A gauge's sensor wire has to stay straight while it heats and cools. This part holds its near end and keeps it taut. The datum is the header's inner face, on the tube's axis.

- Pin: 1 mm thick, parallel to the axis and 6 mm from it, ending 5 mm from the face. The part is joined to its side and carries the current.
- Sensor wire: tungsten, 0.0127 mm thick, on the axis. Its free span starts 12.25 mm from the face; the 2 mm before that are for the joint.
- Pull on the wire: about 0.07 N, changing by less than a tenth when the wire grows 0.02 mm.
- Keep within 11 mm of the axis, and 1 mm clear of the header.
- Vacuum inside, wire near 120 °C.
- One per gauge, 3,000 a year.

One piece of spring wire can be conductor, arm and spring together. I use 0.2 mm 301 stainless, bent twice in one plane at 1.25 mm radius, so no tool beyond a wire bender is needed.

In place, with the spring drawn out, it starts 2 mm from the header and lies along the pin's inner side for 3 mm, which is the weld lap. It runs on 4 mm past the pin, crosses 5.25 mm to the axis, and turns along it to give the sensor wire a straight 2 mm lap.

The free leg and the cross arm bend together by about 10.6 mm per newton, so 0.07 N takes 0.74 mm of travel. Growth of 0.02 mm then changes the pull by only 3%. Wire of 0.5 mm would be 39 times stiffer, and the same growth would use up the whole pull. The stress at the root is 0.07 × 5.25 / 0.00079 mm³ = 470 MPa, which hard 301 bears.

With two square bends, the tip would already stand at 12.25 mm with the spring at rest, so the sensor wire would get no pull at all. So the first bend turns 100° instead of 90°, which sets the free tip 0.76 mm nearer the header; the tip is then held out to 12.25 mm while the sensor wire is welded on. That gives 0.76 / 10.6 = 0.07 N. The lap is formed 10° off the axis, and the same pull swings it back into line.

The part in OpenSCAD (millimetres):

```openscad
// Short support, as formed. The sensor wire's spring: 0.07 N over 0.76 of stroke, drawn out for the weld.
// z = 0 is its end on the pin, 2 mm from the header's inner face; -z leads away from the header, and x = 0 is the tube's axis.

$fn = 96;

PIN_D = 1;
PIN_CIRCLE = 12;
WIRE_D = 0.1;
WIRE_LAP = 2;
SHORT_D = 0.2;
SHORT_L = 7;
SUPPORT_R = 1.25;
SPRING_SET = 10;  // degrees that the first bend turns past square, so that the sensor wire is pulled

// How far from the tube's axis a support of this wire laps its pin, and the sensor wire.
// WIRE_D is the sensor wire as drawn, thicker than its real 0.0127.
function support_radii(d) = [(PIN_CIRCLE - PIN_D - d) / 2, (WIRE_D + d) / 2];

// A round wire along a path in the XZ plane; each station is [x, z, tilt of the section].
module wire(path, d) {
    n = $fn;
    last = len(path) - 1;
    points = [
        for (p = path, j = [0 : n - 1])
            let (t = 360 * j / n, u = d / 2 * cos(t))
            [p[0] + u * cos(p[2]), d / 2 * sin(t), p[1] + u * sin(p[2])]
    ];
    sides = [
        for (i = [0 : last - 1], j = [0 : n - 1])
            let (k = (j + 1) % n)
            [i * n + j, i * n + k, (i + 1) * n + k, (i + 1) * n + j]
    ];
    start = [for (j = [n - 1 : -1 : 0]) j];
    end = [for (j = [0 : n - 1]) last * n + j];
    polyhedron(points = points, faces = concat([start], sides, [end]));
}

module support(d, length) {
    radii = support_radii(d);
    root = radii[0];
    tip = radii[1];
    r = SUPPORT_R;
    steps = $fn / 4;

    upper_bend = [
        for (i = [0 : steps])
            let (a = -(90 + SPRING_SET) * i / steps)
            [root - r + r * cos(a), -length + r + r * sin(a), a]
    ];
    lower_bend = [
        for (i = [0 : steps])
            let (a = -90 + 90 * i / steps)
            [tip + r - r * cos(a), -length - r - r * sin(a), a]
    ];

    // All that follows the first bend turns with it, about the bend's centre.
    set_back = [
        for (p = concat(lower_bend, [[tip, -length - r - WIRE_LAP, 0]]))
            let (x = p[0] - root + r, z = p[1] + length - r, c = cos(SPRING_SET), s = sin(SPRING_SET))
            [root - r + x * c + z * s, -length + r - x * s + z * c, p[2] - SPRING_SET]
    ];

    wire(concat(
        [[root, 0, 0]],
        upper_bend,
        set_back
    ), d);
}

support(SHORT_D, SHORT_L);
```
